A duct crawler drags its disinfectant hose, and this piece takes the hose's pull of 100 N at the rear wall and passes the liquid on at 6 bar to a second, slack hose that leads upwards. From the point on the wall where the trailing hose's axis leaves it at right angles, the wall has M3 threads 6.8 deep at ±8, 9 up; both hoses end in fittings with G1/8 studs 6 long and 13 mm hexagons, the trailing one with a 3 mm bore. A towing eye begins 27 mm to one side and the body ends 21 mm to the other; 120 a year, always wet with disinfectant.

Disinfectant stands in this piece for its whole life, so it is stainless 316. A block 22 × 24 × 15 sawn from flat bar needs only facing, drilling and tapping from two sides.

One G1/8 port looks to the rear, in line with the pull, and the other looks up. The upper port's axis is 8 mm from the wall because a 13 mm hexagon measures 15 across its corners, and the fitting must turn 0.5 mm clear. A 3.5 mm drilling down through the upper port joins the two. It is wider than the fitting's 3 mm bore, so it doesn't throttle the flow, and it leaves no hole to plug.

The screws pass on both sides of the upper port with 1.4 mm of metal to its thread. The pull acts 9 mm below them and the block ends 7 mm above, so they share 100 × 16 / 7 = 229 N, which is little for two M3.

The model, in OpenSCAD:

```openscad
// Hose anchor. Origin: on the rear plate, level with the hose that leaves; y is up, z outward. One port looks to the rear and one up.

$fn = 96;

CLEARANCE_3 = 3.4;
ANCHOR_W = 22;
ANCHOR_DOWN = 8;
ANCHOR_UP = 16;
ANCHOR_L = 15;
ANCHOR_SCREWS = [for (x = [-8, 8]) [x, 9]];
// the upper port's distance from the plate, and the drilling between the ports
ANCHOR_RISER = 8;
ANCHOR_WAY = 3.5;
PORT_THREAD = 9.73;
PORT_CORE = 8.8;
PORT_DEPTH = 7.5;
PORT_CORE_DEPTH = 9;
eps = 0.01;

module hole(d, depth) {
    translate([0, 0, -depth])
        cylinder(d = d, h = depth + eps);
}

module port() {
    hole(PORT_THREAD, PORT_DEPTH);
    hole(PORT_CORE, PORT_CORE_DEPTH);
}

module anchor() {
    difference() {
        translate([-ANCHOR_W / 2, -ANCHOR_DOWN, 0])
            cube([ANCHOR_W, ANCHOR_DOWN + ANCHOR_UP, ANCHOR_L]);

        translate([0, 0, ANCHOR_L])
            port();

        translate([0, ANCHOR_UP, ANCHOR_RISER])
            rotate([-90, 0, 0]) {
                port();
                hole(ANCHOR_WAY, ANCHOR_UP);
            }

        for (p = ANCHOR_SCREWS)
            translate([p[0], p[1], -eps])
                cylinder(d = CLEARANCE_3, h = ANCHOR_L + 2 * eps);
    }
}

anchor();
```
